A belt-drive case stands on a universal joint. This part closes the case's underside and carries the whole leg's force from the joint's yoke into the case: 150 kN of push, 80 kN of pull. Twelve a year.

Datum: the leg's axis, with the motor towards +x.
- Case: a recess from x = −142 to 146 mm, 276 mm wide, 24 mm deep, with 12 mm corner radii; M12 threads at x = −126, 90 and 126, y = ±125.
- A belt cover's gasket bridges the joint from x = 137 mm, so the underside must be level with the case.
- Yoke, from below: 156 mm seat; 99.94 mm spigot, 6 mm long; a 10 mm dowel 36 mm out, standing 10 mm proud; eight M12 screws on a 128 mm circle, in two opposite arcs of four, 22.5° apart. The dowel lies on the middle line of one arc.
- Left and right legs turn the yoke 22.5° either way from y. One part must serve both.

The floor must fill a 24 mm recess flush, and the thickness of rolled plate can stray by more than half a millimetre. So it is flame-cut oversize from 30 mm S355 plate, milled on both faces to 24 mm, and milled all round with 0.25 mm of play a side.

Pushed by 150 kN, it bends between the yoke's rim and the screw rows at 125 mm. The rim is round, so the force of each half is centred 2 × 78 / π = 50 mm from the axis, and the lever is 75 mm. The weakest section runs across the middle, where the spigot's seat leaves 17.5 mm of thickness over 100 mm of the 287 mm: its modulus is 21,000 mm³, so 75,000 × 75 / 21,000 = 268 MPa. That is 78% of the 345 MPa yield of S355 at this thickness, with no help counted from the yoke bolted beneath.

Two arcs of six tapped holes, instead of four, let the yoke sit 22.5° either way. Two dowel holes, at 67.5° and 112.5°, fix the choice, so left and right legs share one part.

The spigot's seat is 100 mm across and 6.5 mm deep, so the yoke's flat face seats first. The six M12 screws to the case sink in counterbores 13 mm deep, and the front pair ends 1 mm short of the gasket.

The part in OpenSCAD (millimetres):

```openscad
// Case floor.

$fn = 96;

CLEAR_12 = 13.5;  // ISO 273
SINK_12 = 20;  // counterbore for ISO 4762
LEAD_IN = 1;
YOKE_SPIGOT = 100;
YOKE_SPIGOT_L = 6;
YOKE_PCD = 128;
YOKE_BOLTS = 8;
YOKE_PIN_X = 36;
YOKE_PIN_D = 10;
YOKE_PIN_HOLE = 18;
CLOCK = 22.5;  // from one screw of a leg yoke to the next; left and right drive cases are turned one hole each way
FLOOR_T = 24;
FLOOR_BACK = 142;
FLOOR_FRONT = 146;
FLOOR_W = 276;
FLOOR_ROUND = 12;
FLOOR_PLAY = 0.25;
FLOOR_SINK = 13;
FLOOR_BOLT_X = [-126, 90, 126];
FLOOR_BOLT_Y = 125;
FLOOR_BOLTS = [for (x = FLOOR_BOLT_X, k = [1, -1]) [x, k * FLOOR_BOLT_Y]];
eps = 0.01;

function polar(radius, angle) = radius * [cos(angle), sin(angle)];

// Two opposite arcs of holes on the leg yoke's bolt circle, count in all, centred on the angle middle.
function yoke_holes(count, middle) = [
    for (side = [0, 180], k = [0 : count / 2 - 1])
        polar(YOKE_PCD / 2, middle + side + CLOCK * (k + 0.5 - count / 4))
];

FLOOR_PINS = [for (hand = [-1, 1]) polar(YOKE_PIN_X, 90 - hand * CLOCK)];
FLOOR_YOKE_HOLES = yoke_holes(YOKE_BOLTS + 4, 90);

// Holes drilled upwards from the underside.
module drill(places, diameter, depth, lead_in = 0) {
    for (p = places)
        translate([p[0], p[1], -eps]) {
            cylinder(d = diameter, h = depth + eps);
            if (lead_in > 0)
                cylinder(r1 = diameter / 2 + lead_in + eps, r2 = diameter / 2, h = lead_in + eps);
        }
}

// A rounded rectangle from x0 to x1.
module slab(x0, x1, width, radius) {
    offset(r = radius)
        translate([x0 + radius, radius - width / 2])
            square([x1 - x0 - 2 * radius, width - 2 * radius]);
}

difference() {
    linear_extrude(FLOOR_T)
        slab(FLOOR_PLAY - FLOOR_BACK, FLOOR_FRONT - FLOOR_PLAY, FLOOR_W - 2 * FLOOR_PLAY, FLOOR_ROUND);
    drill([[0, 0]], YOKE_SPIGOT, YOKE_SPIGOT_L + 0.5, LEAD_IN);
    drill(FLOOR_PINS, YOKE_PIN_D + 0.1, YOKE_PIN_HOLE);
    drill(FLOOR_YOKE_HOLES, 12, FLOOR_T + eps);
    drill(FLOOR_BOLTS, CLEAR_12, FLOOR_T + eps);
    drill(FLOOR_BOLTS, SINK_12, FLOOR_SINK);
}
```
